Please design the upright shaft that spins the spreading disc under a drone's granule hopper; 20,000 a year. Heights are from the underside of the spreader's deck, up positive.

From the top:
- A loose sensing vane, 8.3 mm bore, from 46 to 60, free to turn but kept on.
- A 4 mm stirrer pin across at 38.
- A lip seal for a 12 mm shaft, from 23 to 28.
- Two 10 x 19 x 5 mm bearings, 18 to 23 and -12 to -7.
- A belt pulley, 10 mm bore, -26 to -12, with a set screw at -20.
- The disc, 8.2 mm bore, from -40 to -56, driven by a 3 mm cross pin at -43. It comes off by hand: 1.6 mm washers on both sides, an 18.4 mm tall M8 nut, then a 2 mm safety clip.

Torque peaks at 4 N m, at which the belt, on a 35 mm pitch circle, pulls about 300 N. Wet fertiliser surrounds it.

Wet fertiliser rules out plated steel on a running seal, so the shaft is stainless 304, turned from ground 12 mm bar, on whose own surface the seal runs, with both bearing seats in one chucking.

The diameters step down from the seal. It is 12 mm from 46 to 23, where the shoulder rests on the upper bearing; 10 mm through both bearings and the pulley; and 8 mm for the disc. The step at -38.4 bears on the disc's upper washer. The belt pulls 10.5 mm below the middle of the lower bearing: 300 x 10.5 / 98 mm³ = 32 MPa. At 4 N m the 8 mm end sees about 58 MPa in torsion where the drive pin's hole crosses it, and the pin 71 MPa in shear.

The tail runs to -84, so the clip's 2.1 mm hole at -79 lies just below the nut. At the top, an 8 mm spigot carries the vane, with a groove at 60.3 for a retaining clip. A shallow dimple at -20 seats the pulley's set screw.

A sharp corner at either end of the 12 mm length would cut the seal's lip as it goes on. The one at 23 has to stay square, because its face on the bearing is only 1 mm wide. The edge at 46 therefore has a chamfer down to 10 mm over a length of 2 mm, which leaves the vane a ledge of (10 - 8.3) / 2 = 0.85 mm to rest on. The lip also crosses the mouths of the stirrer's hole, so these are countersunk at 90 degrees to 5.2 mm, and their edges and the chamfer's are polished round. The seal then goes onto the shaft from above, on the bench, and the stirrer pin after it: the pin is 80 mm long, and the socket round the shaft leaves only 59 mm beside it, too little to drive it in there. Once the shaft is in its bearings, a sleeve slotted to straddle the pin presses the seal into the hub.

CAD program (CadQuery, mm):

```python
"""Disc shaft."""

import cadquery as cq

BELT_Z = -20

DISC_HUB, STIRRER_Z, VANE_Z, SHAFT_END = -40, 38, (46, 60), -84
DISC_SEAT = DISC_HUB + 1.6  # a steel washer spreads the shoulder's load over the hub
SEAL_LEAD = 2  # length of the chamfer over which the lip seal goes on; its edges are polished round
DISC_SHAFT = [(0, SHAFT_END), (3.2, SHAFT_END), (4, SHAFT_END + 0.8), (4, DISC_SEAT), (4.7, DISC_SEAT), (5, DISC_SEAT + 0.3), (5, 23), (6, 23), (6, VANE_Z[0] - SEAL_LEAD), (5, VANE_Z[0]), (4, VANE_Z[0]),
              (4, 60.3), (3, 60.3), (3, 61.1), (4, 61.1), (4, 63.5), (3.5, 64), (0, 64)]


def cross_hole(z, d):
    """A round of d along x, right through the shaft at z."""
    return cq.Workplane("YZ", origin=(-7, 0, z)).circle(d / 2).extrude(14)


def turned_on_x(profile, z):
    """Revolves a profile of (x, radius) about the line along x at z."""
    return cq.Workplane("XZ", origin=(0, 0, z)).polyline(profile).close().revolve(360, (0, 0), (1, 0))


shaft = cq.Workplane("XZ").polyline(DISC_SHAFT).close().revolve(360, (0, 0), (0, 1))

shaft = shaft.cut(cross_hole(DISC_HUB - 3, 3)).cut(cross_hole(SHAFT_END + 5, 2.1))

# takes the pulley's set screw
shaft = shaft.cut(turned_on_x([(6, 0), (6, 2.1), (4.35, 2.1), (4.35 - 0.3 * 4.2, 0)], BELT_Z))

# the stirrer's hole, countersunk to 5.2 mm at both ends, for the seal's lip to pass
shaft = shaft.cut(turned_on_x([(-7, 0), (-7, 3.6), (-5.4, 2), (5.4, 2), (7, 3.6), (7, 0)], STIRRER_Z))

result = shaft
```
